Two cables, 8 and 7 mm, pass through the hollow roll axis of a robot's forearm. Around them the reducer's input spins at up to 3,000 rpm and would saw through them. Design what keeps them apart.

Take the front face of the forearm's mounting flange as datum and measure backward along the axis. The flange has a bore of 28 mm, 18 deep, and turns slowly with the forearm, ±150°. From 18 to 93 mm follows the reducer's bore of 29 mm. On its rear end stand screw heads up to 96 mm; behind them is open space, where the cables come in at an angle. In front of the datum, 10 mm are free.

The guide must stay put without screws, since there is no room for any. The cables are pulled through after assembly. 150 a year.

A tube does the job, held at its front end and floating in the spinning bore. Its outside is 27 mm, which leaves 1 mm all round in the 29 mm bore. The inside is 22 mm, room for 8 and 7 mm side by side with slack to twist. The wall is then 2.5 mm.

It stays put by a press fit: over the first 16 mm it measures 28.07 in the 28 mm bore, then tapers to 27. A collar of 34 mm, 2 thick, stops it at the flange's face, so it cannot wander toward the motor side.

It is 102 mm long behind the collar. That carries it 6 mm past the last screw heads, where the cables arrive at an angle. Both mouths are chamfered by 1 mm, so that cables pull in without being cut.

Turned and drilled from 6061 bar, it runs true enough for the 1 mm gap.

The part in CadQuery (millimetres):

```python
"""Cable guide."""

import cadquery as cq

LEAD = 0.5  # lead-in of bores and spigots

COLLAR_Y1 = 142
COLLAR_PILOT_H = 4
GUIDE_D, GUIDE_SEAT, GUIDE_BORE, GUIDE_Y0 = 27, 28, 22, 44

PRESS = 0.07  # a tube in its seat, on the diameter
GUIDE_L = COLLAR_Y1 + COLLAR_PILOT_H - GUIDE_Y0
GUIDE = [
    (GUIDE_BORE / 2, -2 + 1),
    (GUIDE_BORE / 2 + 1, -2),
    (GUIDE_SEAT / 2 + 3 - LEAD, -2),
    (GUIDE_SEAT / 2 + 3, -2 + LEAD),
    (GUIDE_SEAT / 2 + 3, 0),
    ((GUIDE_SEAT + PRESS) / 2, 0),
    ((GUIDE_SEAT + PRESS) / 2, 16),
    (GUIDE_D / 2, 18),
    (GUIDE_D / 2, GUIDE_L - LEAD),
    (GUIDE_D / 2 - LEAD, GUIDE_L),
    (GUIDE_BORE / 2 + 1, GUIDE_L),
    (GUIDE_BORE / 2, GUIDE_L - 1),
]

result = cq.Workplane("XZ").polyline(GUIDE).close().revolve(360, (0, 0, 0), (0, 1, 0))
```
